Behind the condenser of a cabinet air conditioner, a fan draws room air through the fins, but an open corner beside the condenser's floor would let it draw unfiltered air from the compressor bay below. The corner is 57.9 mm deep from the rear wall to a rail's front lip, and 34.3 mm wide from the rail's web to the floor's end flange, which is 19.5 mm high and slides into place last; two foam-sleeved vertical pipes already stand there, both centred 8.8 mm from the web, one 19.5 mm in diameter and 24.1 mm from the rear wall, the other 14.8 mm and 42.8 mm from it. Behind them a pad of putty stands 3 mm proud of the rear wall, from 1.3 mm to 18.3 mm from the web. The thicker pipe turns back into this putty: its bend starts 5.3 mm above the flange's lower edge, and the underside of its sleeve levels out 11.5 mm above that edge. Once the floor is in, a screw's point comes 7.1 mm in through the lip, 12.8 mm from the web and 8 mm above the flange's lower edge. Close this corner in dusty air at 35 °C and above, with no load but the fan's slight suction, for 2,000 units a year.

A soft block can fill an uneven corner and give way when the condenser slides in beside it. This one is plain foam, 12 mm thick and cut on a steel-rule die. Only its cut edges touch the corner's walls, so an adhesive backing on a flat face would hold nothing; contact adhesive on the edge toward the web sticks it to the rail.

It measures 36 × 59 mm against a space of 34.3 × 57.9 mm. The excess of 1.7 mm and 1.1 mm presses it against all four sides, yet is small enough for the floor's flange to push past. Over the putty the foam gives 3 mm more, and the screw's point pierces it but stops more than 1 mm short of the thinner sleeve. The thicker sleeve's bend squashes the notch's upper rear edge, and its level run presses 0.5 mm into the block's top; the soft foam yields to both.

The pipes are there first, so closed holes could not be threaded over them. A single notch, open toward the rail, lets the block slide on sideways round both. The two sleeves together span 35.9 mm and the notch is 33.9 mm long, so it grips them by 1 mm at each end. Its bottom also presses on both sleeves, by 0.5 mm on the thinner one. Small gaps remain where the round sleeves meet the straight notch, but they are slight beside the open corner.

The part in FreeCAD (millimetres):

```python
"""Right corner seal. A notch closes round the sleeves of the evaporator's two pipes.
The origin is the middle of the block's underside, level with the flange's lower edge; x points to the rail's web, y to the rear wall."""

import FreeCAD as App
import Part
from FreeCAD import Vector

SHEET = 1.21
FOAM = 5  # wall of the pipes' sleeves
GRILLE_Z = 595
DUCT_DEPTH = 120
RAIL_DEPTH = 180
RAIL_WEB_X = 212
RAIL_SCREW_X = 198
COIL_SEAL_T = 12
CORNER_SEAL_W, CORNER_SEAL_D, CORNER_GRIP = 36, 59, 1  # foam blocks shut the two corners beside the condenser's floor
TUBE_PITCH = 25
TUBE_ROW = 21.65
TUBES = 12
FIN_PITCH = 2
FINS = 88
PACK_L = FINS * FIN_PITCH
COIL_HALF = PACK_L + 0.5
TUBE_END = COIL_HALF + 13.5
TUBE_SHEET_H = 340
CONDENSER = dict(at=Vector(0, -RAIL_DEPTH, GRILLE_Z), rows=3, first=43, web=97, foot=31, ear=RAIL_SCREW_X - COIL_HALF, closed=(-1, 1), casing=(-20, -75))
GAS_TUBE = (9.525, 0.7, 16)
FEED_TUBE = (4.8, 0.8, 10)
CAPILLARY_R = 32
DUCT_PIPE_X = 202
RETURN_DEPTH = 145
DRIER_D = 19
CLIP_T = 1.2


def tube_at(coil, row, k):
    """y and z of a tube in its coil. Row 0 is the rear one, tube 0 the lowest."""
    return -coil["first"] - row * TUBE_ROW, (k - (TUBES - 1) / 2 + (-1) ** row / 4) * TUBE_PITCH


def tube_end(coil, row, k):
    return coil["at"] + Vector(TUBE_END, *tube_at(coil, row, k))


HOT_IN = tube_end(CONDENSER, 0, TUBES - 1)
STAY_DEPTH = -HOT_IN.y - GAS_TUBE[0] / 2 - CLIP_T
DRIER_DEPTH = STAY_DEPTH + CLIP_T + DRIER_D / 2
FEED_DEPTH = DRIER_DEPTH - 2 * CAPILLARY_R
CORNER_SEAL = Vector((COIL_HALF + RAIL_WEB_X - SHEET) / 2, -(DUCT_DEPTH + RAIL_DEPTH) / 2, GRILLE_Z - TUBE_SHEET_H / 2)


def make_pad(w, h, t, r=0):
    """A plain piece cut from film, mesh or foam."""
    pad = Part.makeBox(w, h, t, Vector(-w / 2, -h / 2, 0))
    if r:
        pad = pad.makeFillet(r, [e for e in pad.Edges if e.BoundBox.ZLength > t / 2])
    return pad


def make_left_corner_seal():
    return make_pad(CORNER_SEAL_W, CORNER_SEAL_D, COIL_SEAL_T)


rear, fore = RETURN_DEPTH - GAS_TUBE[0] / 2 - FOAM + CORNER_GRIP, FEED_DEPTH + FEED_TUBE[0] / 2 + FOAM - CORNER_GRIP
left = DUCT_PIPE_X - FEED_TUBE[0] / 2 - FOAM + CORNER_GRIP / 2
notch = make_pad(CORNER_SEAL_W, fore - rear, COIL_SEAL_T, 6)
notch.translate(Vector(left + CORNER_SEAL_W / 2 - CORNER_SEAL.x, -(rear + fore) / 2 - CORNER_SEAL.y, 0))
seal = make_left_corner_seal().cut(notch)

result = seal
Part.show(result)
```
